- Job: a closed box behind a robot's base, where the cables from the cabinet come in. 300 a year.
- Datum: floor z = 0, robot's centre plane y = 0, flat face of the base's neck x = 0, x pointing backward.
- Neck: a port from y -68 to 68 and z 26 to 146; four M6 threads at y ±85, z 46 and 122. A gasket, 1 mm when squeezed, lies between.
- Connector plate, 224 by 160 mm: the box's face for its gasket passes through x = 87, z = 86 and leans 25° from upright, top toward the robot. Ten M5 screws, from the plate's centre: (±104; -66, 0, 66) and (±35, ±72.5). Its fittings need an opening of 190 by 130.
- Keep below z = 200; the robot's turning part sweeps overhead.
- Indoors, with dust and splashes; moisture may condense inside. Loads are plugging forces and cable pull.

The box joins an upright face to a leaning one and must be tight, so one hollow casting is simpler than a folded and welded shell. At 300 a year I cast it in sand, in A356 aluminium, with 1° of draft.

The walls are 4.8 mm. Both flanges are 10 mm thick at their screws: at the plate this gives the M5 threads two diameters of length, and at the neck it carries the M6 heads. Those heads sit inside the box, and a key reaches them straight through the 190 by 130 opening, so no outer lugs are needed. The two gasket faces are milled from 3 mm of stock.

The box runs from 4 to 168 mm above the floor, clear of the part that turns overhead. Its draft lets the floor fall slightly toward the neck. A 6 mm drain lies near that low end and lets condensed water out.

CAD program (FreeCAD, mm):

```python
"""Connector box. Here x = 0 is the upright axis on which the robot turns: the neck's face lies at x = 214, the box's own at 215. y and z are the brief's."""

import math

import FreeCAD as App
import Part
from FreeCAD import Vector

DRAFT = 1.5
STOCK = 3  # machining allowance on the castings; those of A356 are treated to T6 before they are machined
THREADS = {3: (0.5, 2.5, 3.4, 5.5, 2.5), 4: (0.7, 3.3, 4.5, 7, 3), 5: (0.8, 4.2, 5.5, 8.5, 4), 6: (1, 5, 6.6, 10, 5), 8: (1.25, 6.8, 9, 13, 6), 10: (1.5, 8.5, 11, 16, 8), 12: (1.75, 10.2, 13.5, 18, 10)}
NECK_X, BOX_HALF, BOX_LOW, BOX_TOP, BOX_R = 215, 120, 4, 168, 15
BOX_SLOPE, BOX_MID = 25, (301, 86)  # the connector face leans so far, about this x, z
BOX_WALL, BOX_FLANGE, BOX_DRAIN, BOX_DRAIN_X = 5, 10, 6, 234
BOX_PORT, BOX_WINDOW = (68, 26, 146), (95, 65)  # half-width, from, to; half-width, half-height


def about_x(x=0, z=0, slope=0):
    """A frame with u along y, v upward and its normal along x, leaning up by the slope."""
    c, s = math.cos(math.radians(slope)), math.sin(math.radians(slope))
    return App.Placement(Vector(x, 0, z), App.Rotation(Vector(0, 1, 0), Vector(-s, 0, c), Vector(c, 0, s)))


def mirrored(spots):
    """Each place in all four quadrants."""
    return [(su * u, sv * v) for u, v in spots for su in (1, -1) for sv in (1, -1)]


def outline(u0, u1, v0, v1, r, z):
    """A closed wire around a rectangle with rounded corners."""
    up = Vector(0, 0, 1)
    return Part.Wire([
        Part.makeLine(Vector(u0 + r, v0, z), Vector(u1 - r, v0, z)),
        Part.makeCircle(r, Vector(u1 - r, v0 + r, z), up, 270, 360),
        Part.makeLine(Vector(u1, v0 + r, z), Vector(u1, v1 - r, z)),
        Part.makeCircle(r, Vector(u1 - r, v1 - r, z), up, 0, 90),
        Part.makeLine(Vector(u1 - r, v1, z), Vector(u0 + r, v1, z)),
        Part.makeCircle(r, Vector(u0 + r, v1 - r, z), up, 90, 180),
        Part.makeLine(Vector(u0, v1 - r, z), Vector(u0, v0 + r, z)),
        Part.makeCircle(r, Vector(u0 + r, v0 + r, z), up, 180, 270),
    ])


def drafted(u0, u1, v0, v1, r, on, z0, z1, angle=DRAFT):
    """Extrudes an outline from z0, narrowing toward z1."""
    by = abs(z1 - z0) * math.tan(math.radians(angle))
    wide = outline(u0, u1, v0, v1, r, z0)
    slim = outline(u0 + by, u1 - by, v0 + by, v1 - by, r - by, z1)
    return Part.makeLoft([wide, slim], True, True).transformed(on.toMatrix())


def beyond(face, z, half=300):
    """All that lies above z over a face."""
    return Part.makeBox(2 * half, 2 * half, 150, Vector(-half, -half, z)).transformed(face.toMatrix())


def drilled(on, spots, d, z0, z1):
    return [Part.makeCylinder(d / 2, z1 - z0, Vector(u, v, z0)).transformed(on.toMatrix()) for u, v in spots]


YZ = about_x()
BOX_FACE = about_x(*BOX_MID, BOX_SLOPE)
BOX_SCREWS = [(y, z) for y in (-85, 85) for z in (46, 122)]  # M6
PANEL_SCREWS = [*[(u, v) for u in (-104, 104) for v in (-66, 0, 66)], *mirrored([(35, 72.5)])]  # M5

# Skin, with the stock taken off the rim and the connector face
box_skin = drafted(-BOX_HALF, BOX_HALF, BOX_LOW, BOX_TOP, BOX_R, YZ, NECK_X - STOCK, 345, 1)
rim_stock = Part.makeBox(10, 600, 600, Vector(NECK_X - 10, -300, -300))
box_skin = box_skin.cut(rim_stock).cut(beyond(BOX_FACE, 0))

# Room inside, with its port to the neck and its window for the connectors
room = drafted(-BOX_HALF + BOX_WALL, BOX_HALF - BOX_WALL, BOX_LOW + BOX_WALL, BOX_TOP - BOX_WALL, BOX_R - BOX_WALL, YZ, NECK_X + BOX_FLANGE + 1, 345, 1)
room = room.cut(beyond(BOX_FACE, -BOX_FLANGE))
room = room.makeFillet(3, [edge for edge in room.Edges if edge.CenterOfMass.x < NECK_X + BOX_FLANGE + 2])
port = drafted(-BOX_PORT[0], BOX_PORT[0], *BOX_PORT[1:], 10, YZ, NECK_X + 15, NECK_X - 30)
window = drafted(-BOX_WINDOW[0], BOX_WINDOW[0], -BOX_WINDOW[1], BOX_WINDOW[1], 12, BOX_FACE, -BOX_FLANGE - 2, 16, 0)
room = room.fuse(port).fuse(window).removeSplitter()

box = box_skin.cut(room)

# Spot faces and clearance holes for the screws into the neck
seats = drilled(YZ, BOX_SCREWS, math.ceil(THREADS[6][3] + 1), NECK_X + BOX_FLANGE, NECK_X + BOX_FLANGE + 2)
clearance = drilled(YZ, BOX_SCREWS, THREADS[6][2], NECK_X - 1, NECK_X + BOX_FLANGE + 1)

# Tapped holes for the panel, at the threads' full diameter
tapped = drilled(BOX_FACE, PANEL_SCREWS, 5, -BOX_FLANGE - 1, 1)

drain = Part.makeCylinder(BOX_DRAIN / 2, BOX_WALL + 1, Vector(BOX_DRAIN_X, 0, BOX_LOW))  # lets out what condenses

for hole in seats + clearance + tapped + [drain]:
    box = box.cut(hole)

result = box.removeSplitter()
Part.show(result)
```
